A caster's brake needs a springy shoe between the pedal's cam and the wheel. Take the midpoint between its two 3 mm rivets, 10 mm apart, as datum, on the face that lies against a bracket 19.5 mm wide inside. The 50 mm wheel's axle is 27.7 mm straight below. The pedal turns on a pin 21 mm behind and 4 mm below; its nose, 12 mm wide with a 1.5 mm radius, is centred 22.4 mm behind and 9.7 mm below when released, reaches 7.3 mm from the pin and swings forward. The shoe must then press the tread with about 250 N and bear 150 N of drag; released, it must lift itself about 1 mm clear. Damp floors; 300,000 a year.

Because the part must bend at every use and return, I take hard spring strip, 0.5 mm thick. It lies flat under the bracket, then slopes down at 38° between nose and tread. Released, it touches the nose and clears the wheel by 1.0 mm.

The width follows the work. At the rivets it is 17.5 mm, to fit the bracket. It narrows to a 7 mm waist, which spreads the bending over a length instead of leaving it at the rivets, and widens to 12 mm where the nose presses. Drag of 150 N puts 150 / (7 × 0.5) = 43 MPa into the waist; bending is far higher, by estimate about 1,250 MPa with 100 N of drag and more with the full 150 N, so a cycle test at 150 N is needed.

The inner bend radius is 2 mm, four thicknesses, which hard strip can take. The end turns down in a short lip. A progressive die makes it, and zinc flake protects it without embrittling the steel.

The model, in OpenSCAD:

```openscad
// Brake leaf. Flat under the bracket, then sloping past the tread to a turned-down lip.

$fn = 96;

RIVET_PLAY = 0.15;
RIVET_PITCH = 10;
RIVET_D = 3;
CHEEK_R = 6;
PIVOT_ARM = -21;
LEAF_T = 0.5;
LEAF_W = 17.5;
LEAF_FRONT = 5;
LEAF_R = 1.5;
LEAF_BEND = 2;
LEAF_KNEE = -7.6;
LEAF_SLOPE = 38;
LEAF_RUN = 19;
WAIST_W = 7;
WAIST_R = 3;
SHOE_W = 12;
LEAF_TAPER = [-3, -9.5, -13, -16];  // where the taper, the waist, the flare and the shoe begin
LIP_L = 1.5;
LIP_SLOPE = 78;

eps = 0.01;

function polar(length, angle) = length * [cos(angle), sin(angle)];

function arc(centre, r, from, to) =
    let (steps = ceil($fn * abs(to - from) / 360))
    [for (i = [0:steps]) centre + polar(r, from + (to - from) * i / steps)];

// an arc about the centre of the bend at a corner of the top side
function bend(corner, r, from, to) =
    arc(corner - polar((LEAF_BEND + LEAF_T) / cos((to - from) / 2), (from + to) / 2), r, from, to);

knee = [LEAF_KNEE, 0];
toe = knee + polar(LEAF_RUN, 180 + LEAF_SLOPE);
tip = toe + polar(LIP_L, 180 + LIP_SLOPE);

// the underside, one thickness below
under_tip = tip + polar(LEAF_T, 270 + LIP_SLOPE);

module leaf() {
    rotate([90, 0, 0])
        linear_extrude(LEAF_W + 2 * eps, center = true)
            polygon(concat(
                [[LEAF_FRONT + eps, 0]],
                bend(knee, LEAF_BEND + LEAF_T, 90, 90 + LEAF_SLOPE),
                bend(toe, LEAF_BEND + LEAF_T, 90 + LEAF_SLOPE, 90 + LIP_SLOPE),
                [tip, under_tip],
                bend(toe, LEAF_BEND, 90 + LIP_SLOPE, 90 + LEAF_SLOPE),
                bend(knee, LEAF_BEND, 90 + LEAF_SLOPE, 90),
                [[LEAF_FRONT + eps, -LEAF_T]]
            ));
}

// the waist spreads the bending over its length
edge = concat(
    arc([LEAF_FRONT - LEAF_R, LEAF_W / 2 - LEAF_R], LEAF_R, 0, 90),
    [
        [LEAF_TAPER[0], LEAF_W / 2],
        [LEAF_TAPER[1], WAIST_W / 2],
        [LEAF_TAPER[2], WAIST_W / 2],
        [LEAF_TAPER[3], SHOE_W / 2],
        [PIVOT_ARM - CHEEK_R, SHOE_W / 2]
    ]
);

module plan() {
    translate([0, 0, -LEAF_RUN])
        linear_extrude(LEAF_RUN + eps)
            difference() {
                offset(r = -WAIST_R)
                    offset(delta = WAIST_R)
                        polygon(concat(
                            edge,
                            [for (i = [len(edge) - 1:-1:0]) [edge[i][0], -edge[i][1]]]
                        ));
                for (y = [-RIVET_PITCH / 2, RIVET_PITCH / 2])
                    translate([0, y])
                        circle(d = RIVET_D + RIVET_PLAY);
            }
}

intersection() {
    leaf();
    plan();
}
```
